Carries the motor of a belt-driven shaker and lets the belt be tightened.

- Datum: motor axis, in plan.
- Motor on top: 42 mm across, 240 g, 15 W at 4,000 rpm. Its spigot is 16 mm across and 2 mm deep; four M3 threads, 6 mm deep, at (±10, ±10). The shaft points down.
- Below: two chassis posts, 13 mm across with M4 threads, at (27, 13) and (−11, −28) when the motor is nearest to the driven shaft.
- The driven shaft is at (66, −64.5). The motor must be able to move 3 mm straight away from it.
- The motor's pulley turns 4 mm below the posts' top face; screw heads must clear it.
- Indoors, dry. 2,000 a year.

A flat plate is enough, as motor and posts share one plane. It is laser cut from 3.04 mm S235 and zinc plated.

The thickness suits the motor's threads: an M3 × 8 screw from below passes 3 mm of plate and takes 5 mm of a 6 mm hole, so it clamps before it bottoms. Its 2.4 mm head leaves 1.6 mm over the pulley.

The spigot drops into a 16.4 mm hole, with 3.4 mm holes for the four screws. Over the posts are two slots, 4.5 mm wide, with 3 mm between the centres of their ends. They run along the line to the driven shaft and reach from the posts toward it, so the plate can only be drawn the other way, which tightens the belt.

The outline is a five-sided web that covers the motor's screws and both posts' threads, with 5 mm corners.

The part in CadQuery (millimetres):

```python
"""Motor plate."""

import math

import cadquery as cq


def four(x, y, about=(0, 0)):
    return [(about[0] + i * x, about[1] + j * y) for j in (-1, 1) for i in (-1, 1)]


THROW, TOP_Y = 1.5, 51
AXIS = (0, TOP_Y - THROW)
MOTOR = (-66, 114)
MOTOR_POSTS = [(-39, 127), (-77, 86)]
MOTOR_PLATE_T = 3.04
MOTOR_PILOT = 16
MOTOR_HOLES, TAKE_UP = four(10, 10), 3  # slots let the motor take up a slack belt

inward = (cq.Vector(AXIS) - cq.Vector(MOTOR)).normalized() * (TAKE_UP / 2)
slots = [cq.Vector(place) - cq.Vector(MOTOR) + inward for place in MOTOR_POSTS]
slot_angle = math.degrees(math.atan2(inward.y, inward.x))

plate = (
    cq.Workplane("XY")
    .polyline([(-19, 19), (-19, -36), (-3, -36), (35, 5), (35, 19)])
    .close()
    .extrude(MOTOR_PLATE_T)
    .edges("|Z")
    .fillet(5)
    .faces(">Z")
    .workplane(origin=(0, 0, 0))
    .hole(MOTOR_PILOT + 0.4)
    .pushPoints(MOTOR_HOLES)
    .hole(3.4)
    .pushPoints(slots)
    .slot2D(TAKE_UP + 4.5, 4.5, slot_angle)
    .cutThruAll()
)

result = plate
```
